Two shafts in line, one from a gearmotor and one to a roller, need joining. There are two such places in each robot, so 40,000 pieces a year.

Zero is the inner end of the roller's shaft, and plus is toward the roller. That shaft is 8 mm across, with two opposite flats 5 mm apart over its first 11 mm. The motor's shaft ends at -0.3. It is 6 mm across with one flat, 5.5 mm from flat to back, and the flat begins at -12. The motor's boss ends at -15.8 and a bearing begins at +14.7. Nothing may be wider than 16 mm.

The torque is 0.8 N m in normal running and 2 N m at its peak, in both directions, at 40 rpm. The space is dry. The joint must go together by pushing along the axis, because nobody can reach it with a tool afterwards.

Push-together assembly means plain sockets that drive on flats, with no clamp screw. The motor's flat is the weak place. It is 3.3 mm wide, and at 2 N m one half of it presses with about 2,000 / 1.1 = 1,800 N over 1.66 × 11.3 mm, or 96 MPa on average. Acetal would yield at that, so the coupling is steel.

At 40,000 a year it is pressed from powder and sintered, which gives both D-shaped sockets without cutting. One stepped core rod forms them. For that the smaller socket must lie inside the larger one's outline, so both flats face the same way, and the 8 mm socket uses only one of its shaft's two flats.

The body is a plain cylinder, 13 mm across and 22.4 long, which leaves a wall of about 2.4 mm round the larger socket. The sockets are 0.06 and 0.1 mm wider than their shafts, so the parts slide together by hand.

CAD program (build123d, mm):

```python
"""Coupling."""

from build123d import *

ADD, CUT, KEEP = Mode.ADD, Mode.SUBTRACT, Mode.INTERSECT
AXLE_D = 8
SHAFT_FLATS = 5
SHAFT_FLAT_LENGTH = 11
COUPLING_D, MOTOR_SOCKET, SHAFT_SOCKET = 13, (6.06, 5.56), (AXLE_D + 0.1, (AXLE_D + SHAFT_FLATS) / 2 + 0.1)


def bore(d, a, b, mode=CUT):
    """A straight hole or rod along z at the current locations."""
    with Locations((0, 0, (a + b) / 2)):
        Cylinder(d / 2, abs(b - a), mode=mode)


def dee(d, flat, z=0):
    """A round section with one flat."""
    with BuildSketch(Plane.XY.offset(z)) as section:
        Circle(d / 2)
        with Locations((flat - d, 0)):
            Rectangle(d, d + 1, mode=KEEP)
    return section.sketch


with BuildPart() as coupling:
    bore(COUPLING_D, -11.6, SHAFT_FLAT_LENGTH - 0.2, ADD)
    extrude(dee(*MOTOR_SOCKET), -12, mode=CUT)
    extrude(dee(*SHAFT_SOCKET), SHAFT_FLAT_LENGTH, mode=CUT)

result = coupling.part
```
